- Connects one end of a contactor's 240 V coil to a control wire, either under a screw or by a 6.35 x 0.81 mm push-on tab (IEC 61210).
- Datum: the terminal's middle line, the moulded panel's rear face, and the top of its upper bed. Distances run forwards and up.
- The bed ends 3 mm forward. In front of it a block, 1.1 mm lower, runs to 8.4 mm forward. From there two shelves, 7.5 mm below the bed, run to 18 mm forward, with 4.6 mm between them.
- A guard wall stands 4.2 mm to the left. Its groove, 1.2 mm deep and 1.2 mm high at shelf level, is open at the front.
- A rim reaches 2 mm behind the panel's rear face, with a slot 4.4 mm wide at bed level.
- Screw: M3.5 x 0.6, pan head 6.6 mm across, 14.3 mm forward, 0.8 N m.
- The coil lead, fine copper wire, is soldered behind the rim.
- It slides in from the front and must stay in.
- 50,000 a year, with as many mirrored.

One strip can do all four jobs if its thickness is the tab's, so I fold it from 0.81 mm brass C260 in a progressive die. Brass solders, springs a little and forms well.

The strip is 8 mm wide over the bed, steps down 7.5 mm and runs out as the screw seat. A drawn collar adds 1 mm below the sheet: 1.81 mm of thread, three turns. At 0.8 N m the screw pulls about 1,140 N, or 57 MPa over the thread's 20 mm². The collar's wall is only 0.4 mm. Six shallow lines on the seat grip the wire.

A 1 x 6 mm key on the left edge runs in the guard's groove and keeps the seat from lifting.

The tab folds off to the right, its outer face 6.5 mm from the middle line, clear of the screw head. It has the standard's detent hole and bevelled tip.

The tail narrows to 4 mm and passes through the slot. It is bent up behind the rim after fitting, which locks the terminal. A 1.2 mm hole takes the lead.

The model, in FreeCAD:

```python
"""Coil terminal right. Its origin is on its middle line, 44.7 mm behind the panel's rear face
and 44.19 mm below the top of the upper bed. Forwards is -Y and up is +Z."""

from math import radians, sin, tan
import FreeCAD as App
import Part
from FreeCAD import Vector

WALL = 3
TERMINAL_SCREW_D = 3.5
PANEL_FACE = -47.7
PANEL_BACK = PANEL_FACE + WALL
RIM_T = 2
BLADE_W, BRASS_T, BLADE_L, DETENT_D, DETENT_AT = 6.35, 0.81, 7.8, 1.7, 4.3
BEVEL_L, BEVEL_ANGLE = 0.9, 10
TERMINAL_W = 8
TERMINAL_TOP = 45
TERMINAL_SEAT = 37.5
TERMINAL_WEB, TERMINAL_NOSE, COIL_SCREW_Y = -54, -63, -59
ARM_W, ARM_Z, ARM_REACH = 4.2, 40.8, 6.5
GRIP_LINES, GRIP_PITCH, GRIP_L, GRIP_W, GRIP_H = 6, 1, 7, 0.5, 0.15
TAIL_W, TAIL_Y, TAIL_TOP, TAIL_HOLE_D, TAIL_HOLE_Z = 4, PANEL_BACK + RIM_T + BRASS_T, 48.5, 1.2, 47
KEY_W, KEY_L = 1, 6
COLLAR_D, COLLAR_H = TERMINAL_SCREW_D + BRASS_T, 1
BEND_IN, BEND_OUT = BRASS_T, 2 * BRASS_T


def outline(corners):
    """A face from corners (x, y), or (x, y, radius) where they are rounded. The first is sharp."""
    points = [Vector(corner[0], corner[1], 0) for corner in corners]
    edges = []
    last = points[0]
    for i in range(1, len(corners)):
        point = points[i]
        if len(corners[i]) == 2:
            edges.append(Part.LineSegment(last, point).toShape())
            last = point
            continue
        radius = corners[i][2]
        back = (points[i - 1] - point).normalize()
        ahead = (points[(i + 1) % len(points)] - point).normalize()
        half = back.getAngle(ahead) / 2
        start = point + back * (radius / tan(half))
        middle = point + (back + ahead).normalize() * (radius / sin(half) - radius)
        end = point + ahead * (radius / tan(half))
        edges.append(Part.LineSegment(last, start).toShape())
        edges.append(Part.Arc(start, middle, end).toShape())
        last = end
    edges.append(Part.LineSegment(last, points[0]).toShape())
    return Part.Face(Part.Wire(edges))


def profile(corners, x, width):
    """A solid from corners (y, z) or (y, z, radius), which runs from x along +X."""
    face = outline(corners)
    face.Placement = App.Placement(Vector(x, 0, 0), App.Rotation(Vector(1, 1, 1), 120))
    return face.extrude(Vector(width, 0, 0))


def blade_bevels(x, y):
    """What is coined off both faces of a blade that runs along -y and ends at this x and y."""
    bevel = outline([
        (x + BRASS_T / 2, y),
        (x + BRASS_T / 2 - BEVEL_L * tan(radians(BEVEL_ANGLE)), y),
        (x + BRASS_T / 2, y + BEVEL_L),
    ])
    bevel.translate(Vector(0, 0, ARM_Z - BLADE_W))
    bevel = bevel.extrude(Vector(0, 0, 2 * BLADE_W))
    return Part.makeCompound([bevel, bevel.mirror(Vector(x, y, ARM_Z), Vector(1, 0, 0))])


BLADE_ROOT = 2 * BRASS_T + 0.1


def grip_lines():
    """The lines on a coil terminal's seat, which stop short of its thread."""
    grooves = []
    for i in range(GRIP_LINES):
        y = COIL_SCREW_Y + (i - (GRIP_LINES - 1) / 2) * GRIP_PITCH
        grooves.append(profile([
            (y, TERMINAL_SEAT - GRIP_H),
            (y + GRIP_W / 2, TERMINAL_SEAT),
            (y - GRIP_W / 2, TERMINAL_SEAT),
        ], -GRIP_L / 2, GRIP_L))
    collar = Part.makeCylinder(COLLAR_D / 2, BRASS_T, Vector(0, COIL_SCREW_Y, TERMINAL_SEAT - BRASS_T / 2))
    return Part.makeCompound(grooves).cut(collar)


root, arm = TERMINAL_WEB + BRASS_T - BLADE_ROOT, ARM_REACH - BRASS_T / 2
tip, low, high = root - BLADE_L, ARM_Z - BLADE_W / 2, ARM_Z + BLADE_W / 2

# Solder tail, bent up behind the panel's rim to lock the terminal in
tail = profile([
    (PANEL_BACK, TERMINAL_TOP - BRASS_T),
    (TAIL_Y + BRASS_T / 2, TERMINAL_TOP - BRASS_T, BEND_OUT),
    (TAIL_Y + BRASS_T / 2, TAIL_TOP),
    (TAIL_Y - BRASS_T / 2, TAIL_TOP),
    (TAIL_Y - BRASS_T / 2, TERMINAL_TOP, BEND_IN),
    (PANEL_BACK, TERMINAL_TOP),
], -TAIL_W / 2, TAIL_W)
tail = tail.makeFillet(1, [
    edge for edge in tail.Edges
    if edge.BoundBox.ZMin > TAIL_TOP - 0.01 and edge.BoundBox.XLength < 0.01
])
tail = tail.cut(Part.makeCylinder(
    TAIL_HOLE_D / 2, 2 * BRASS_T, Vector(0, TAIL_Y - BRASS_T, TAIL_HOLE_Z), Vector(0, 1, 0)
))

body = profile([
    (PANEL_BACK, TERMINAL_TOP),
    (TERMINAL_WEB, TERMINAL_TOP, BEND_OUT),
    (TERMINAL_WEB, TERMINAL_SEAT, BEND_IN),
    (TERMINAL_NOSE, TERMINAL_SEAT),
    (TERMINAL_NOSE, TERMINAL_SEAT - BRASS_T),
    (TERMINAL_WEB + BRASS_T, TERMINAL_SEAT - BRASS_T, BEND_OUT),
    (TERMINAL_WEB + BRASS_T, TERMINAL_TOP - BRASS_T, BEND_IN),
    (PANEL_BACK, TERMINAL_TOP - BRASS_T),
], -TERMINAL_W / 2, TERMINAL_W)

blade_arm = outline([
    (0, TERMINAL_WEB),
    (ARM_REACH - BRASS_T, TERMINAL_WEB, BEND_IN),
    (ARM_REACH - BRASS_T, root),
    (ARM_REACH, root),
    (ARM_REACH, TERMINAL_WEB + BRASS_T, BEND_OUT),
    (0, TERMINAL_WEB + BRASS_T),
]).extrude(Vector(0, 0, ARM_W))
blade_arm.translate(Vector(0, 0, ARM_Z - ARM_W / 2))

# Quick-connect blade with its detent
blade = profile([
    (root, low),
    (tip + 1, low, 0.5),
    (tip, low + 0.8, 0.5),
    (tip, high - 0.8, 0.5),
    (tip + 1, high, 0.5),
    (root, high),
], ARM_REACH - BRASS_T, BRASS_T)
detent = Part.makeCylinder(
    DETENT_D / 2, 2 * BRASS_T, Vector(arm - BRASS_T, tip + DETENT_AT, ARM_Z), Vector(1, 0, 0)
)
blade = blade.cut(detent).cut(blade_bevels(arm, tip))

# Key that runs in the guard's groove, and collar tapped with three threads
key = Part.makeBox(
    KEY_W, KEY_L, BRASS_T,
    Vector(-TERMINAL_W / 2 - KEY_W, COIL_SCREW_Y - KEY_L / 2, TERMINAL_SEAT - BRASS_T),
)
collar_base = Vector(0, COIL_SCREW_Y, TERMINAL_SEAT - BRASS_T - COLLAR_H)
collar = Part.makeCylinder(COLLAR_D / 2, COLLAR_H, collar_base)
thread = Part.makeCylinder(TERMINAL_SCREW_D / 2, 3, collar_base)

result = (
    body.multiFuse([tail, blade_arm, blade, key, collar])
    .cut(grip_lines())
    .cut(thread)
    .removeSplitter()
)
Part.show(result)
```
